This body carries the two sliding jaws of a small air gripper. Datum: centre of its lower face; x along jaw travel, z up.

- Jaws: two bars side by side, filling y ±5.4 and z 5 to 13.5, each moving 3 mm.
- Rollers: crossed, 1.5 mm diameter, centred at y ±5.6, z 9.2, 0.001 mm oversize, up to 40 N each. They enter from the ends.
- Rod bush: 6.02 mm diameter, pressed in on the z axis.
- Cylinder block below: 26 × 18 mm; M2 screws at (−6.9, 6.5) and (6.9, −6.5), entering 2.1 mm; 2 mm dowels at (3, 7.3) and (−2.5, −7.3), standing out 2 mm.
- Customer's plates, on both broad sides: two M3 threads 10 mm apart with 4 mm sleeves, and two M3 through-screws 20.6 mm apart.
- Label: 17.6 × 6.6 × 0.2 mm, below the surface.
- Clean, dry air; 2,000 a year.

Rollers at 40 N need hard, accurate tracks, so the housing is 16MnCr5. It is milled soft, case-hardened round the raceways, ground and blackened.

The block's 26 × 18 mm footprint is kept. An 11.6 mm channel clears the jaws by 0.4 mm a side and leaves 3.2 mm walls. Each wall has a 90 degree groove, open at both ends so that a wheel can run straight through. A 0.4 mm relief in the root clears the wheel's corner, and conical mouths lead the rollers in.

The label's recess is 0.25 mm deep. Behind it, 2.05 mm of wall remains at the groove.

The 4.2 mm floor holds the bush and the side mounting holes. The M3 threads sit 1.4 mm off centre, because centred ones would meet a body screw and a dowel. The through-holes leave only 0.3 mm below the channel, and the sleeve seats at most 0.3 mm above the joint face.

CAD program (CadQuery, mm):

```python
"""Guide housing."""

from math import radians, sqrt, tan
import cadquery as cq

BODY_W, BODY_D = 26, 18
HOUSING_H = 13.5
HOUSING_CORNER = 0.5
HOUSING_BEVEL = 1.2
EDGE_BREAK, LEAD_IN = 0.2, 0.3
RAMP_ANGLE = 30  # of the lead-ins that the rollers pass
RAMP_L = LEAD_IN / tan(radians(RAMP_ANGLE))
M2, M3 = 2, 3
TAP_DRILL = {M2: 1.6, M3: 2.5}
POINT_ANGLE, THREAD_SINK = 140, 0.1  # a blind thread's depth is that of the tap's tip, whose lead is two pitches long
BUSH_SEAT = 6
BODY_SCREW_AT = (-6.9, 6.5)
BODY_SCREW_THREAD, BODY_SCREW_DRILL = 3.6, 4.2
DOWELS = [(3, 7.3), (-2.5, -7.3)]
DOWEL_D = 2
DOWEL_OUT = 2
DOWEL_SLIP = DOWEL_D + 0.02
DOWEL_PILOT, DOWEL_ROOM, REAMER_ROOM = 1.8, 0.5, 0.5
MOUNT_Z, THROUGH_PITCH, THROUGH_D, THROUGH_SINK = 2.3, 20.6, 3.2, 3.4
SIDE_THREADS_X, SLEEVE_SEAT_D = (-3.6, 6.4), 4
SLEEVE_SEAT_DEPTH, SIDE_THREAD, SIDE_DRILL = 1, 4.5, 5.3
CHANNEL_W, CHANNEL_R, FLOOR_Z = 11.6, 1, 4.2
GAP = 0.4  # between the jaws, and between jaw and wall
JAW_T = (CHANNEL_W - 3 * GAP) / 2
TRACK_Y = GAP + JAW_T
TRACK_Z = 9.2
ROLLER_D = 1.5
PRELOAD = 0.001  # the rollers are graded so much larger than their track, about 10 N on each
VEE = (ROLLER_D - PRELOAD) / sqrt(2)  # from the middle of a track to the root of its groove
RELIEF_W, RELIEF_DEPTH = 0.4, 1.1  # clears the grinding wheel's corner
TRACK_MOUTH = 2.2  # lead-in at the ends of the side tracks
RECESS_L = 18
RECESS_W = 7
LABEL_Z = 7.9
RECESS_DEPTH = 0.25
PORT_FACE = cq.Plane((BODY_W / 2, 0, 0), (0, 1, 0), (1, 0, 0))
SENSOR_FACE = cq.Plane((-BODY_W / 2, 0, 0), (0, -1, 0), (-1, 0, 0))
LABEL_FACE = cq.Plane((0, BODY_D / 2, 0), (-1, 0, 0), (0, 1, 0))
BACK_FACE = cq.Plane((0, -BODY_D / 2, 0), (1, 0, 0), (0, -1, 0))
UNDERSIDE = cq.Plane((0, 0, 0), (1, 0, 0), (0, 0, -1))  # its y runs along -Y


def diagonal(x, y):
    return [(x, y), (-x, -y)]


def point_length(d):
    return d / 2 / tan(radians(POINT_ANGLE / 2))


def turned(points):
    """A solid of revolution about Z from its half section (r, z)."""
    return cq.Workplane("XZ").polyline(points).close().revolve(360, (0, 0), (0, 1)).val()


def tapped(size, thread, depth):
    """A blind tapped hole with a countersunk mouth, from z = 0 down."""
    r, core = size / 2, TAP_DRILL[size] / 2
    return turned([(0, 0), (0, -depth - point_length(2 * core)), (core, -depth), (core, -thread),
                   (r, -thread), (r, -THREAD_SINK), (r + THREAD_SINK, 0)])


def reamed(d, depth):
    """A blind dowel hole with a countersunk mouth, from z = 0 down."""
    r, pilot, drill = d / 2, DOWEL_PILOT / 2, depth + REAMER_ROOM
    return turned([(0, 0), (0, -drill - point_length(DOWEL_PILOT)), (pilot, -drill), (pilot, -depth),
                   (r, -depth), (r, -THREAD_SINK), (r + THREAD_SINK, 0)])


def ramp(mouth):
    """A conical lead-in, from its mouth at z = 0 down to a little more than LEAD_IN narrower a side."""
    return cq.Solid.makeCone(mouth / 2, mouth / 2 - 1.5 * LEAD_IN, 1.5 * RAMP_L,
                             cq.Vector(0, 0, 0), cq.Vector(0, 0, -1))


def cut_at(body, face, points, tool):
    """Cut the tool into the body at points of a face."""
    return (
        body.copyWorkplane(cq.Workplane(face))
        .pushPoints(points)
        .cutEach(lambda loc: tool.moved(loc), True)
    )


housing = (
    cq.Workplane("XY")
    .box(BODY_W, BODY_D, HOUSING_H, centered=(True, True, False))
    .edges("|Z").chamfer(HOUSING_CORNER)
    .faces("<Z or >Z").edges().chamfer(EDGE_BREAK)
)

# Bevels, channel with its lead-in, and the two raceways
channel = (
    cq.Workplane("XY", origin=(0, 0, FLOOR_Z))
    .box(2 * BODY_W, CHANNEL_W, HOUSING_H, centered=(True, True, False))
    .edges("|X").fillet(CHANNEL_R)
)
tracks = [(-TRACK_Y, TRACK_Z), (TRACK_Y, TRACK_Z)]
housing = (
    housing.cut(channel)
    .copyWorkplane(cq.Workplane("YZ"))
    .pushPoints([(-BODY_D / 2, HOUSING_H), (BODY_D / 2, HOUSING_H)])
    .polygon(4, 2 * HOUSING_BEVEL)
    .extrude(BODY_W, both=True, combine="cut")
    .pushPoints([(-CHANNEL_W / 2, HOUSING_H), (CHANNEL_W / 2, HOUSING_H)])
    .polygon(4, 2 * LEAD_IN)
    .extrude(BODY_W, both=True, combine="cut")
    # Each track has two 90 degree grooves with a relief in each root
    .pushPoints(tracks)
    .polygon(4, 2 * VEE)
    .extrude(BODY_W, both=True, combine="cut")
    .pushPoints(tracks)
    .rect(2 * RELIEF_DEPTH, RELIEF_W)
    .extrude(BODY_W, both=True, combine="cut")
)
for face in (PORT_FACE, SENSOR_FACE):
    housing = cut_at(housing, face, tracks, ramp(TRACK_MOUTH))

# Rod bush's seat, body screws and dowels
housing = (
    housing.copyWorkplane(cq.Workplane(UNDERSIDE))
    .pushPoints([(0, 0)])
    .cskHole(BUSH_SEAT, BUSH_SEAT + 2 * EDGE_BREAK, 90, HOUSING_H)
)
housing = cut_at(housing, UNDERSIDE, [(x, -y) for x, y in diagonal(*BODY_SCREW_AT)],
                 tapped(M2, BODY_SCREW_THREAD, BODY_SCREW_DRILL))
housing = cut_at(housing, UNDERSIDE, [(x, -y) for x, y in DOWELS],
                 reamed(DOWEL_SLIP, DOWEL_OUT + DOWEL_ROOM))

# Side mounting; the back repeats the front, turned half round
side_threads = [(-x, MOUNT_Z) for x in SIDE_THREADS_X]
for face in (LABEL_FACE, BACK_FACE):
    housing = (
        housing.copyWorkplane(cq.Workplane(face))
        .pushPoints([(-THROUGH_PITCH / 2, MOUNT_Z), (THROUGH_PITCH / 2, MOUNT_Z)])
        .cskHole(THROUGH_D, THROUGH_SINK, 90, BODY_D / 2)
        .pushPoints(side_threads)
        .hole(SLEEVE_SEAT_D, SLEEVE_SEAT_DEPTH)
    )
    housing = cut_at(housing, face, side_threads, tapped(M3, SIDE_THREAD, SIDE_DRILL))

housing = (
    housing.copyWorkplane(cq.Workplane(LABEL_FACE))
    .pushPoints([(0, LABEL_Z)])
    .slot2D(RECESS_L, RECESS_W)
    .cutBlind(-RECESS_DEPTH)
)

result = housing
```
